Case of a bench antenna tuner, open on top. It carries 0.7 kg of parts and is their radio-frequency earth. Indoors, RoHS, 3,000 a year. Datum: table under the case's centre; x forward, y left, z up, in mm.
- Cover fits outside x ±76.2, y ±69.85, top z 74; its 3.6 bushes sit at x ±63.5, z 12.
- Feet: 6 high.
- Front (y, z): 6.35 plastic shafts (±47.6, 41.5), 2 clear all round; switch (0, 28.5); meter 47 × 20 (0, 60).
- Rear: 5/8-24 sockets (±51, 41.5), flat 7.3 below centre; 5/16-32 posts (-25.4, 54.7), (-25.4, 29.3), (0, 42), (22.5, 19), flat 3.4 below; potentiometer (22.5, 41.5); M4 (54, 22).
- Switch, potentiometer: 3/8-32, lug 2.4 × 1, 9.5 below.
- Floor (x, y): 3 mm rivets (43.5, ±34.6), (43.5, ±60.6); M3.5 (-43, 27.5), (10, 18.5), (63, 32.5); M3 (-34, -6).
- Settings readable.

The case must be stiff enough for 0.7 kg, conduct well at every joint and hold two panels square to a floor. I make all of it from one blank of 0.91 mm DC01 steel, so the earth path has no seams. It is laser-cut, which suits 3,000 a year and this many holes, then folded four times with one inside radius of 0.91 mm.

The panels rise 68 mm from the floor's underside. The side flanges need only take the cover's bushes, so they are 12 mm high. They are 141 mm long and stop short of the panels, with 1.2 mm relief slots at their ends so that the bends do not tear.

The shaft holes are 10.5 mm, which leaves 2.1 mm round each shaft. Sockets and posts get holes with a flat, and the two controls a slot for their lug, so none of these turns when its nut is tightened. Ticks 0.3 mm deep are engraved round the three front controls. The finish is zinc with a yellow trivalent passivation and no sealer, which would insulate the joints.

The part in FreeCAD (millimetres):

```python
"""Chassis."""

import FreeCAD as App
import Part
from FreeCAD import Vector

DEPTH, WIDTH, HEIGHT = 152.4, 139.7, 68
SHEET, BEND_R, CORNER_R = 0.91, 0.91, 4.5
FLANGE_L, FLANGE_H, RELIEF = 141, 12, 1.2
FOOT_H = 6
FLOOR, FRONT, REAR = FOOT_H + SHEET, DEPTH / 2, -DEPTH / 2
COVER_X, COVER_Z, INSERT_D = 63.5, 12, 3.6
AXIS_Z, SWITCH_Z = 41.5, 28.5
SHAFT_HOLE = 10.5
BUSH_HOLE = 9.7
KEY_R, KEY_W, KEY_T = 9.5, 2.4, 1  # locating lugs of the switch and the potentiometer
TICK_R, TICK_L, TICK_W, TICK_DEEP = 12, 2.5, 0.2, 0.3  # dial ticks
RIVET_HOLE = 3.2
M3_HOLE = 3.4
EARTH_AT, EARTH_HOLE = (54, 22), 4.5  # earth bolt, whose outer nut clamps the earth strap
LUGS = [(-43, 27.5), (10, 18.5), (63, 32.5)]
LUG_HOLE = 3.9
CAP_X, CAP_Y, SPAN = -23.5, 47.6, 67
END_T = 4.5
SPACER_L = 3
BOARD_X = CAP_X + SPAN + END_T + SPACER_L
RIVET_X = 7.5
RIVET_Y = 13
POSITIONS = 12
STACK = (-34, -6)
METER_Z = 50
METER_W = 47
METER_H = 20
SOCKETS = [(-51, AXIS_Z), (51, AXIS_Z)]
SOCKET_D = 15.875
SOCKET_FLAT = 7.3
RED_POSTS, BLACK_POSTS = [(-25.4, 54.7), (-25.4, 29.3)], [(0, 42), (22.5, 19)]  # the red pair, 1 inch apart, takes bare line or single plugs
POST_D = 7.94
POST_FLAT = 3.4
HOLE_PLAY = 0.1
POT = (22.5, AXIS_Z)

X, Y, Z = Vector(1, 0, 0), Vector(0, 1, 0), Vector(0, 0, 1)


def x_edges(shape):
    return [e for e in shape.Edges if abs(e.tangentAt(e.FirstParameter).x) > 0.99]


def wall_hole(x, y, z, d):
    return Part.makeCylinder(d / 2, SHEET, Vector(x, y, z), X)


def wall_window(x, y, z, width, height, radius):
    box = Part.makeBox(SHEET, width, height, Vector(x, y - width / 2, z - height / 2))
    return box.makeFillet(radius, x_edges(box))


def keyed(places, d, flat):
    """A circle with a flat below its centre."""
    return [
        wall_hole(REAR, y, z, d).cut(
            Part.makeBox(SHEET, d, d, Vector(REAR, y - d / 2, z - flat - d))
        )
        for y, z in places
    ]


def trough(length, width, height, z, radius):
    box = Part.makeBox(length, width, height, Vector(-length / 2, -width / 2, z))
    return box.makeFillet(radius, [e for e in x_edges(box) if e.CenterOfMass.z < z + 0.01])


def channel(length, width, height):
    outer = trough(length, width, height, FOOT_H, BEND_R + SHEET)
    inner = trough(length, width - 2 * SHEET, height - SHEET, FLOOR, BEND_R)
    return outer.cut(inner)


def control_hole(x, y, z):
    """For a 3/8 inch bushing and the locating lug below it."""
    lug = wall_window(x, y, z - KEY_R, KEY_W + 0.2, KEY_T + 0.8, 0.2)
    return [wall_hole(x, y, z, BUSH_HOLE), lug]


def front_holes():
    inside = FRONT - SHEET
    shafts = [wall_hole(inside, y, AXIS_Z, SHAFT_HOLE) for y in (-CAP_Y, CAP_Y)]
    meter = wall_window(inside, 0, METER_Z + METER_H / 2, METER_W + 0.5, METER_H + 0.5, 0.5)
    return shafts + control_hole(inside, 0, SWITCH_Z) + [meter]


def rear_holes():
    sockets = keyed(SOCKETS, SOCKET_D + 2 * HOLE_PLAY, SOCKET_FLAT + HOLE_PLAY)
    posts = keyed(RED_POSTS + BLACK_POSTS, POST_D + 2 * HOLE_PLAY, POST_FLAT + HOLE_PLAY)
    earth = wall_hole(REAR, *EARTH_AT, EARTH_HOLE)
    return sockets + posts + control_hole(REAR, *POT) + [earth]


FLOOR_RIVETS = [(BOARD_X - RIVET_X, y + s * RIVET_Y) for y in (-CAP_Y, CAP_Y) for s in (-1, 1)]


def relief_slot(x, y):
    r = RELIEF / 2
    half = BEND_R + SHEET + RELIEF - r
    a, b = Vector(x - r, y - half, FOOT_H), Vector(x + r, y - half, FOOT_H)
    c, d = Vector(x + r, y + half, FOOT_H), Vector(x - r, y + half, FOOT_H)
    outline = Part.Wire([
        Part.Arc(a, Vector(x, y - half - r, FOOT_H), b).toShape(),
        Part.LineSegment(b, c).toShape(),
        Part.Arc(c, Vector(x, y + half + r, FOOT_H), d).toShape(),
        Part.LineSegment(d, a).toShape(),
    ])
    return Part.Face(outline).extrude(Z * SHEET)


def floor_holes():
    holes = [
        relief_slot(sx * (FLANGE_L + RELIEF) / 2, sy * WIDTH / 2)
        for sx in (-1, 1) for sy in (-1, 1)
    ]
    for places, d in (FLOOR_RIVETS, RIVET_HOLE), (LUGS, LUG_HOLE), ([STACK], M3_HOLE):
        holes += [Part.makeCylinder(d / 2, SHEET, Vector(x, y, FOOT_H)) for x, y in places]
    return holes


def ticks(y, z, step, count):
    tick = Part.makeBox(
        TICK_DEEP, TICK_L, TICK_W, Vector(FRONT - TICK_DEEP, y + TICK_R, z - TICK_W / 2)
    )
    return [tick.rotated(Vector(0, y, z), X, i * step) for i in range(count)]


chassis = channel(WIDTH, DEPTH, HEIGHT).rotated(Vector(0, 0, 0), Z, 90)
top = FOOT_H + HEIGHT
chassis = chassis.makeFillet(
    CORNER_R, [e for e in x_edges(chassis) if e.CenterOfMass.z > top - 0.01]
)
chassis = chassis.cut(
    Part.makeBox(FLANGE_L, WIDTH, 2 * FLOOR, Vector(-FLANGE_L / 2, -WIDTH / 2, -FLOOR))
)
chassis = chassis.fuse(channel(FLANGE_L, WIDTH, FLANGE_H))
chassis = chassis.cut(front_holes()).cut(rear_holes()).cut(floor_holes())

inserts = [
    Part.makeCylinder(INSERT_D / 2, WIDTH, Vector(x, -WIDTH / 2, COVER_Z), Y)
    for x in (-COVER_X, COVER_X)
]
chassis = chassis.cut(inserts)

for y in (-CAP_Y, CAP_Y):
    chassis = chassis.cut(ticks(y, AXIS_Z, 18, 11))
chassis = chassis.cut(ticks(0, SWITCH_Z, 360 / POSITIONS, POSITIONS))

result = chassis.removeSplitter()
Part.show(result)
```
